This shaft carries an operator's turn through the wall of a vacuum valve to the ball inside. Heights are above the ball's centre.

- Ball: a slot 8 mm wide with its floor at 25 mm, running along the pipe when shut. The slot's edges reach 31.5 mm.
- Lower bearing: 14.5 mm bore, underside at 34.5 mm, in a 21 mm counterbore. It takes the upward thrust.
- O-ring: 2.62 mm cord, 13.94 mm bore, in an 18.5 mm gland from 39 to 42.7 mm. Squeeze 15 to 27%.
- Upper bearing: 14.5 mm bore, top at 48.7 mm. On it stand two 9/16-18 UNF thin nuts and a washer, 16.9 mm together.
- Operator: grips two flats 9.2 mm apart for at least 11 mm above the nuts. They face along the pipe when shut. Torque up to 21 N m.
- The shaft is fitted from inside a 65 mm cavity, and pressure must never drive it out.
- Vacuum below, 150 °C bake. Yearly need: 1,000.

The flats decide the material. At the thread root they leave roughly a 12 × 9.2 mm rectangle, and 21 N m puts about 160 MPa equivalent on it. Annealed 316L yields near 170 MPa, which is too close, so I turn the stem from strain-hardened 316L bar with a yield of 515 MPa.

Since it goes in from below, everything above the collar must pass the bearings. The journal is 14.45 mm, which squeezes the O-ring by about 22%, and the 14.29 mm thread slips through the same bores. A 20 mm collar, 2.5 mm thick, stays under the lower bearing and prevents blow-out.

The tang is 7.9 mm thick, 0.1 mm less than the slot, and ends 0.7 mm above its floor, so the stem never presses the ball down. The flats stand square to it.

The top is at 78.7 mm, which leaves 12.2 mm of full flats above the nuts. The whole stem is 53 mm long and can stand upright in the cavity for fitting.

The model, in CadQuery:

```python
"""Stem. Its origin is the ball's centre."""

import cadquery as cq

EDGE = 0.3
RECESS_FLOOR = 46.2
THRUST_FACE = 37.5
SLOT_W = 8
SLOT_FLOOR = 25
STEM_TOP, STEM_LEAD, FLATS, FLATS_FROM = 78.7, 0.9, 9.2, 55
STEM_THREAD = 14.29
GUIDE_BORE = 14.5
RUNNING_PLAY = 0.05
JOURNAL_D, JOURNAL_TOP = GUIDE_BORE - RUNNING_PLAY, RECESS_FLOOR - EDGE
COLLAR_D, COLLAR_T = 20, 2.5
TANG_W, TANG_END = SLOT_W - 0.1, SLOT_FLOOR + 0.7
LOWER_T = 3
COLLAR_TOP = THRUST_FACE - LOWER_T

stem = (
    cq.Workplane("XZ")
    .polyline([(0, TANG_END), (COLLAR_D / 2, TANG_END), (COLLAR_D / 2, COLLAR_TOP), (JOURNAL_D / 2, COLLAR_TOP),
               (JOURNAL_D / 2, JOURNAL_TOP), (STEM_THREAD / 2, JOURNAL_TOP + EDGE), (STEM_THREAD / 2, STEM_TOP),
               (0, STEM_TOP)])
    .close()
    .revolve(360, (0, 0, 0), (0, 1, 0))
    .faces(">Z").edges().chamfer(STEM_LEAD)
)

# Flats along the ball's port for the operator; the tang square to them
flats = (
    cq.Workplane("XY", origin=(0, 0, FLATS_FROM))
    .pushPoints([(-(FLATS + COLLAR_D) / 2, 0), ((FLATS + COLLAR_D) / 2, 0)])
    .rect(COLLAR_D, 2 * COLLAR_D)
    .extrude(STEM_TOP - FLATS_FROM)
)
tang = (
    cq.Workplane("XY", origin=(0, 0, TANG_END))
    .pushPoints([(0, -(TANG_W + COLLAR_D) / 2), (0, (TANG_W + COLLAR_D) / 2)])
    .rect(2 * COLLAR_D, COLLAR_D)
    .extrude(COLLAR_TOP - COLLAR_T - TANG_END)
)

result = stem.cut(flats).cut(tang)
```
